Motors sit in a sealed plastic box under water. Each needs a mount that also brings its shaft out through the wall, dry at 5 m depth, and leads about 20 W of heat into the water.

Measured from the motor's face:
- Motor: centring spigot 16 mm across and 3.5 mm high, four M4 threads at ±15 mm, shaft 8 mm, peak torque 4.8 N m.
- Ribs in the box, 46.2 mm apart, take the torque.
- Wall: 6 mm thick, hole 32.3 mm. Outside, a seat of 36 mm, 3.8 mm deep, for an O-ring 31 × 2.5. The outer 1.6 mm of that depth is a lead-in that widens at 18 degrees.
- Nut outside: M32 × 1.5, 7 mm high.
- Two shaft seals 8 × 22 × 6.
- The coupling on the shaft begins at 23.5 mm.
- Chlorinated or salt water; 90,000 a year.

The heat decides the material. Through the thinnest ring of the nose, between 29.8 and 22 mm, 20 W over 10 mm costs about 4 K in aluminium. At 90,000 a year a forging saves most of the chips that bar stock would make; the nose is then turned, the holes drilled and the whole hard anodised against the pool water.

A 46 mm square plate, 4.5 mm thick with 3 degrees of forging draft, fits between the ribs. Its four screws are countersunk, so it seats flat on the wall and they stay dry. The nose ends at 23 mm and holds both seals in a 22 mm bore.

The O-ring has to pass over the thread. The nose's end and the ramp up to the ring's land are therefore 18 degree lead-ins with rounded edges. In its seat the ring is squeezed to 2 mm, or 20 %.

CAD program (CadQuery, mm):

```python
"""Motor flange."""

import math
import cadquery as cq

MOTOR_BOLT = 15
MOTOR_PILOT = 16
MOUNT_SIDE = 46
MOUNT_THICK = 4.5
MOUNT_LENGTH = 23
NOSE_D = 32
NOSE_WALL = 6
LEAD_IN, LEAD_R, LAND_LEAD, SEAT_LEAD = 18, 2, 2, 1.6  # the O-ring's lead-ins (ISO 3601-2): degrees, the radius of their edges, and their lengths on nose and seat
SEAL_D, SEAL_W = 22, 6  # shaft seal 8 x 22 x 6
SEAL_SEAT = MOUNT_LENGTH - 2 * SEAL_W - 0.5
MOUNT_CORNER, MOUNT_DRAFT, PILOT_BORE, MOTOR_HOLE, MOTOR_SINK = 8, 3, MOTOR_PILOT + 0.06, 4.5, 9.4  # for ISO 10642 M4
RING_LAND_Z = MOUNT_THICK + NOSE_WALL - SEAT_LEAD
RELIEF_Z, RELIEF_W, RELIEF_D = RING_LAND_Z + LAND_LEAD, 2.3, NOSE_D - 2.2
NOSE_LEAD = (NOSE_D - RELIEF_D) / 2 / math.tan(math.radians(LEAD_IN))


def turned(profile):
    """A revolve of (radius, place on the axis) corners."""
    return cq.Workplane("XZ").polyline(profile).close().revolve(360, (0, 0, 0), (0, 1, 0))


MOTOR_SCREWS = [(a * MOTOR_BOLT, b * MOTOR_BOLT) for a in (1, -1) for b in (1, -1)]


def make_motor_flange():
    """Carries a motor inside the box, on screws that stay dry. Its nose holds two shaft seals and leads the motor's heat into the water.
    The greased O-ring goes over the thread on a thin sleeve, and climbs a rounded lead-in to its land"""
    r, root, pilot_r = NOSE_D / 2, RELIEF_D / 2, PILOT_BORE / 2
    outline = cq.Sketch().rect(MOUNT_SIDE, MOUNT_SIDE).vertices().fillet(MOUNT_CORNER).reset()
    plate = cq.Workplane("XY").placeSketch(outline).extrude(MOUNT_THICK, taper=MOUNT_DRAFT)
    nose = (
        turned([(0, 1), (r, 1), (r, RING_LAND_Z), (r - LAND_LEAD * math.tan(math.radians(LEAD_IN)), RELIEF_Z),
                (root, RELIEF_Z), (root, RELIEF_Z + RELIEF_W), (r, RELIEF_Z + RELIEF_W),
                (r, MOUNT_LENGTH - NOSE_LEAD), (root, MOUNT_LENGTH), (0, MOUNT_LENGTH)])
        .edges("%CIRCLE")
        .filter(lambda e: min(abs(e.Center().z - z) for z in (RING_LAND_Z, MOUNT_LENGTH - NOSE_LEAD)) < 0.01)
        .fillet(LEAD_R)
    )
    bore = turned([(0, 0), (pilot_r + 0.5, 0), (pilot_r, 0.5), (pilot_r, SEAL_SEAT), (SEAL_D / 2, SEAL_SEAT),
                   (SEAL_D / 2, MOUNT_LENGTH - 1), (SEAL_D / 2 + 0.4, MOUNT_LENGTH), (0, MOUNT_LENGTH)])
    return (
        plate.union(nose)
        .cut(bore)
        .copyWorkplane(cq.Workplane("XY", origin=(0, 0, MOUNT_THICK)))
        .pushPoints(MOTOR_SCREWS)
        .cskHole(MOTOR_HOLE, MOTOR_SINK, 90, MOUNT_THICK + 1)
    )


result = make_motor_flange()
```
